A bench robot has a round foot that doesn't match the holes in its customers' tables. This piece goes between the two.
- Robot foot: 128 mm across; four M6 screws on a 110 mm circle at 0°, 90°, 180° and 270°, which reach 9 mm below the foot; two 5 mm locating pins on the same circle at 135° and 315°, to be held in this piece.
- Table: M6 threads on a 25 mm grid. The table screws must be reachable with the robot in place.
- Load: up to 117 N m, tilting or twisting, when the robot brakes.
- It should stay within a 200 mm circle.
- 2,000 a year, used indoors.

The table screws have to stand outside the 128 mm foot. Along the axes of the grid, 50 mm from the centre is still under it and 75 mm is the first hole that clears it, so four 6.6 mm holes lie on a 150 mm circle. Their heads sit in 11 mm counterbores, 5 deep. A diameter of 164 mm leaves 1.5 mm outside them.

Thickness follows from the robot's screws: 10 mm takes their 9 mm of thread, one and a half diameters, which is sound in 6061-T6. If the robot tips about the edge of its foot, the far screw pulls 117 / 0.119 = 1 kN, well within an M6.

The pin holes are 4.98 mm, so the pins press in and stay here when the robot is lifted off. A sawn disc is turned, drilled and tapped, and the two pin holes are reamed, since a drill cuts too wide for a press fit. The upper edge is chamfered.

The model, in CadQuery:

```python
"""Mounting plate."""

import math
import cadquery as cq

CLEAR = {2: 2.4, 2.5: 2.9, 3: 3.4, 4: 4.5, 5: 5.5, 6: 6.6}
COUNTERBORE = {2.5: 5, 3: 6, 4: 8, 6: 11}
EDGE = 0.4


def polar(r, angle):
    return r * math.cos(math.radians(angle)), r * math.sin(math.radians(angle))


PLATE_D, PLATE_T, PLATE_PCD = 164, 10, 150
BASE_PCD = 110
BASE_DOWEL = 5
BASE_DOWEL_ANGLES = (135, 315)


def base_bolts(pcd=BASE_PCD):
    return [polar(pcd / 2, 90 * k) for k in range(4)]


def base_dowels():
    return [polar(BASE_PCD / 2, angle) for angle in BASE_DOWEL_ANGLES]


plate = (
    cq.Workplane("XY")
    .circle(PLATE_D / 2)
    .extrude(PLATE_T)
    .faces(">Z")
    .edges()
    .chamfer(EDGE)
    .faces(">Z")
    .workplane()
    .pushPoints(base_bolts(PLATE_PCD))  # M6 screws into the table's 25 grid
    .cboreHole(CLEAR[6], COUNTERBORE[6], PLATE_T / 2)
    .faces(">Z")
    .workplane()
    .pushPoints(base_bolts())
    .hole(6)
    .faces(">Z")
    .workplane()
    .pushPoints(base_dowels())
    .hole(BASE_DOWEL - 0.02)
)

result = plate
```
